Big upright bat ears make a toy French bulldog recognisable, and children pull on them. This is the left one. Datum: floor under the dog's waist pin; x tailward, y to the dog's right, z up; mm.
- Place: on the skull at (-24.1, -11.2, 54.1), turned 22° outward, leaning 10° forward and spread 28° to the side.
- Skull: two shells that meet at x -22.5. The back one may be notched to suit the ear. The front one slides on afterward, from the front.
- The front shell offers a ledge, facing down, 9.1 left of the middle at z 55.1, sloping 42°; and outside, a flat land 6.5 left at z 59.15, sloping 21°.
- Pull: 90 N along the ear.
- Room: up to z 80, and 25 from the middle.
- 300,000 a year.

A cupped ear undercuts the skull in any draw, so it is a piece of its own, in moulded ABS. One skin runs over the back, round the lip and into the hollow. The hollow follows the back, which keeps the section thin enough not to sink. The mould parts round the lip.

Glue alone shouldn't carry 90 N. The root is a plug that drops into a notch of the back shell, and from it a foot, 2.2 mm thick, reaches forward across the seam. When the front shell slides on, its ledge comes over the foot and traps it; glue then takes up the play. A pull test has to confirm the joint.

The plug has 0.6 degrees of draft and a 2 mm hole from below, because it would be the thickest spot. The ear's underside follows the skull with a glue gap, and its inner lip is cut flat where the front shell's land slides in beneath it.

CAD program (CadQuery, mm):

```python
"""Ear left, in its own coordinates: the origin is the ear's place on the skull, x runs outward, y up along the ear and z forward, out of the hollow."""

import math
import cadquery as cq

DRAFT, LEAST_DRAFT = 1, 0.6
PLAY = 0.1  # a side, between moulded pieces
GLUE_GAP = 0.04
NECK_X = -22.5
SKULL_Z = 47.8
EAR_AT, EAR_YAW, EAR_LEAN, EAR_ROLL = (-24.1, -11.2, 54.1), 22, 10, 28  # turned outward, leaning forward, spread
EAR_OUTLINE = [(-1.7, -4.1), (-7.8, -2.5), (-8.6, 6.9), (-5.2, 16.3), (0.8, 18), (4, 15.4), (7.7, 7.4), (10.7, -0.6), (7.2, -5.1)]
EAR_SCOOP = [(-1.6, -2.8), (-6.1, -1.8), (-7, 7), (-4.3, 15.1), (0.4, 16.5), (2.9, 14.7), (6.8, 7.3), (7.2, 0.5), (4.6, -2.1)]
EAR_RINGS = [(0, 0.14, -7.1), (0, 0.3, -6.7), (0, 0.5, -5.7), (0, 0.7, -4.2), (0, 0.86, -2.6), (0, 0.97, -1.2), (0, 1.02, 0), (0.2, 1, 0.85), (0.85, 1, 0.85),
             (1, 0.99, 0), (1, 0.93, -1.1), (1, 0.82, -2.3), (1, 0.66, -3.5), (1, 0.48, -4.5), (1, 0.3, -5.2), (1, 0.14, -5.5)]
EAR_PLUG = [(-4.9, -2), (2.9, 1), (2.9, -5.6), (0.5, -6.3), (-2.3, -5.9), (-4, -4.9), (-4.9, -3.9)]
EAR_FOOT, FOOT_T = [(-3.4, -3.6), (-3.3, -0.6), (0.7, 1.2), (1.9, -1.9)], 2.2
PLUG_CROWN, PLUG_CORE = [(-5.4, 2.3), (0, 1.8), (3.8, -0.8)], ((0.3, -3.9), 2, -0.2)  # its top follows the skull; it is cored from below
EAR_LEDGE, EAR_LAND = (9.1, 55.1, 42), (6.5, 59.15, 21)  # y, z and tilt; the land is flat, so that the face slides in under the ear's inner lip
LAND_L = 5
LAND_W = 1.5


def egg(centre, radii, blend, full=2, back=None):
    """An ellipsoid, squarer as full rises over 2, with a radius of its own toward the tail. Off the middle it stands on both sides."""
    (cx, cy, cz), (front, ry, rz) = centre, radii

    def away(x, y, side, z):
        rx = back if back and x > cx else front
        u, v, w = abs(x - cx) / rx, abs(side - cy if cy else y) / ry, abs(z - cz) / rz
        a, b, c = u ** (full - 1), v ** (full - 1), w ** (full - 1)
        total = a * u + b * v + c * w + 1e-12
        return (total - total ** (1 - 1 / full)) / (math.hypot(a / rx, b / ry, c / rz) + 1e-12)
    return away, blend


def limb(start, end, blend):
    """A tapered rod with round ends, from one (x, y, z, radius) to another."""
    (x0, y0, z0, r0), length = start, math.dist(start[:3], end[:3])
    ax, ay, az, taper = ((b - a) / length for a, b in zip(start, end))
    lean = taper / math.sqrt(1 - taper ** 2)

    def away(x, y, side, z):
        px, py, pz = x - x0, (side if y0 or ay else y) - y0, z - z0
        along = px * ax + py * ay + pz * az
        off = math.sqrt(abs(px * px + py * py + pz * pz - along * along))
        foot = min(max(along + off * lean, 0), length)
        return math.hypot(off, along - foot) - r0 - taper * foot
    return away, blend


def trim(normal, at, blend):
    """Carves away all that lies beyond a plane."""
    nx, ny, nz = normal
    return (lambda x, y, side, z: at - nx * x - ny * y - nz * z), -blend


def depth(masses, x, y, z):
    """How far a point lies outside the blended masses."""
    side, total = math.hypot(y, 0.5), 1e3
    for away, blend in masses:
        sign = 1 if blend > 0 else -1
        a, b, reach = sign * total, away(x, y, side, z), abs(blend)
        total = sign * (min(a, b) - max(reach - abs(a - b), 0) ** 3 / (6 * reach * reach))
    return total


def on_skin(masses, start, way, inset=0):
    """Where a line from a point inside comes out of the masses."""
    (x, y, z), (dx, dy, dz) = start, way

    def outside(t):
        return depth(masses, x + dx * t, y + dy * t, z + dz * t) + inset
    a, at_a = 0, outside(0)
    while (at_b := outside(b := a + min(max(-at_a, 0.4), 4))) < 0:
        a, at_a = b, at_b
    while abs(at_c := outside(c := (a * at_b - b * at_a) / (at_b - at_a))) > 1e-4:
        a, at_a, b, at_b = (c, at_c, b, at_b / 2) if at_c < 0 else (a, at_a / 2, c, at_c)
    return cq.Vector(x + dx * c, y + dy * c, z + dz * c)


def faired(rows, count):
    """So many rows at even steps along the cubic B-spline that the given rows control."""
    rows = [[2 * a - b for a, b in zip(rows[0], rows[1])], *rows, [2 * a - b for a, b in zip(rows[-1], rows[-2])]]
    for k in range(count):
        place = k * (len(rows) - 3) / (count - 1)
        i = min(int(place), len(rows) - 4)
        t = place - i
        weights = ((1 - t) ** 3, 3 * t ** 3 - 6 * t * t + 4, -3 * t ** 3 + 3 * t * t + 3 * t + 1, t ** 3)
        yield [sum(w * v for w, v in zip(weights, column)) / 6 for column in zip(*rows[i:i + 4])]


def closed(points):
    return cq.Wire.assembleEdges([cq.Edge.makeSpline(points, periodic=True, parameters=list(range(len(points) + 1)))])


def sculpt(masses, spine, rings, points, plane, inset=0):
    """A loft through rings round a spine of (x, y, z, rise): each is where a cone about the plane's normal meets the skin.
    The first and the last are flat. An even number of rings that doesn't end in 8 keeps the loft free of ripples."""
    turns = [math.tau * k / points + 0.6 for k in range(points)]
    sections = []
    for *centre, rise in faired(spine, rings):
        ways = [plane.xDir * math.cos(t) + plane.yDir * math.sin(t) + plane.zDir * math.tan(math.radians(rise)) for t in turns]
        sections.append([on_skin(masses, centre, way.normalized().toTuple(), inset) for way in ways])
    for i in (0, -1):
        height = sum(p.dot(plane.zDir) for p in sections[i]) / points
        sections[i] = [p + plane.zDir * (height - p.dot(plane.zDir)) for p in sections[i]]
    return cq.Solid.makeLoft([closed(ring) for ring in sections[::-1]])


DOWN = (0, 0, -1)
SKULL = [egg((NECK_X, 0, SKULL_Z), (15.6, 14.1, 12.3), 1, 2.2, 10.2),
         limb((-21.2, 0, 31, 10.3), (NECK_X, 0, 41, 10.8), 4),  # neck
         egg((NECK_X, 0, 39.6), (15, 12.5, 7.6), 4, 2.1, 11.6),  # jowls
         trim(DOWN, -26, 3)]
BROW = egg((-31.3, 5, 51.4), (6.3, 6.4, 5.6), 3)
LEFT_EAR = cq.Plane(cq.Location(EAR_AT)
                    * cq.Location((0, 0, 0), (0, 0, 1), EAR_YAW - 90)
                    * cq.Location((0, 0, 0), (1, 0, 0), 90 + EAR_LEAN)
                    * cq.Location((0, 0, 0), (0, 0, 1), -EAR_ROLL))
EAR_DOWN = cq.Plane((0, 3, 0), (1, 0, 0), (0, -1, 0))  # above the root, in the ear's own coordinates


def ear_seat(y, z, tilt):
    """A plane under the left ear: its origin lies in the head's seam, and its x runs toward the tail."""
    return cq.Plane((NECK_X, -y, z), (1, 0, 0), (0, -math.sin(math.radians(tilt)), math.cos(math.radians(tilt))))


def in_ear(plane):
    return cq.Plane(cq.Location(LEFT_EAR).inverse * cq.Location(plane))


def above(plane, offset=0):
    """A block that fills the space over a plane."""
    return cq.Workplane(plane).workplane(offset=offset).rect(200, 200).extrude(100)


def ear_stock(outline):
    """An outline of the left ear's root, drawn down into the head."""
    return cq.Workplane(EAR_DOWN).polyline(outline).close().extrude(9, taper=LEAST_DRAFT)


def crown(grow):
    """The cap of the skull that the left ear stands on, in the ear's own coordinates."""
    upright = cq.Plane(LEFT_EAR.origin, LEFT_EAR.xDir, LEFT_EAR.yDir)
    cap = sculpt([*SKULL, BROW], [(NECK_X, 0, SKULL_Z, rise) for rise in (0, 22, 44, 66, 87)], 26, 64, upright, -grow)
    return cq.Workplane(obj=cap.moved(cq.Location(LEFT_EAR).inverse))


def lip_relief():
    """What the face's land takes off the left ear's inner lip."""
    x0, x1 = -LAND_L - 2, GLUE_GAP + 2 * PLAY
    return (
        cq.Workplane(in_ear(ear_seat(*EAR_LAND)))
        .workplane(offset=GLUE_GAP)
        .moveTo((x0 + x1) / 2, 0)
        .rect(x1 - x0, 2 * LAND_W)
        .extrude(-2)
    )


def make_root():
    ledge = in_ear(ear_seat(*EAR_LEDGE))
    seam = in_ear(cq.Plane((NECK_X + GLUE_GAP, 0, 0), (0, 1, 0), (1, 0, 0)))
    under_crown = (
        cq.Workplane("XY")
        .moveTo(*PLUG_CROWN[0])
        .threePointArc(PLUG_CROWN[1], PLUG_CROWN[2])
        .lineTo(PLUG_CROWN[-1][0], -8)
        .lineTo(PLUG_CROWN[0][0], -8)
        .close()
        .extrude(8, both=True)
    )
    foot = ear_stock(EAR_FOOT).cut(above(ledge, -2 * GLUE_GAP))
    at, d, top = PLUG_CORE
    start = EAR_DOWN.origin.y - top
    core = cq.Workplane(EAR_DOWN).workplane(offset=start).pushPoints([at]).circle(d / 2).extrude(9 - start, taper=-DRAFT)
    return (
        ear_stock(EAR_PLUG)
        .intersect(under_crown)
        .intersect(above(seam))
        .union(foot)
        .intersect(above(ledge, -2 * GLUE_GAP - FOOT_T))
        .cut(core)
    )


def make_ear_left():
    """One skin runs over the back, round the lip and into the hollow, which faces +z."""
    rings = []
    for part, size, w in faired(EAR_RINGS, 34):
        corners = [(size * (u + (p - u) * part), size * (v + (q - v) * part), w) for (u, v), (p, q) in zip(EAR_OUTLINE, EAR_SCOOP)]
        rings.append(closed([cq.Vector(*p) for p in faired([corners[-1], *corners, *corners[:2]], 4 * len(corners) + 9)][4:-5]))
    return (
        cq.Workplane(obj=cq.Solid.makeLoft(rings))
        .cut(crown(GLUE_GAP + 0.02))
        .cut(lip_relief())
        .union(make_root())
    )


result = make_ear_left()
```
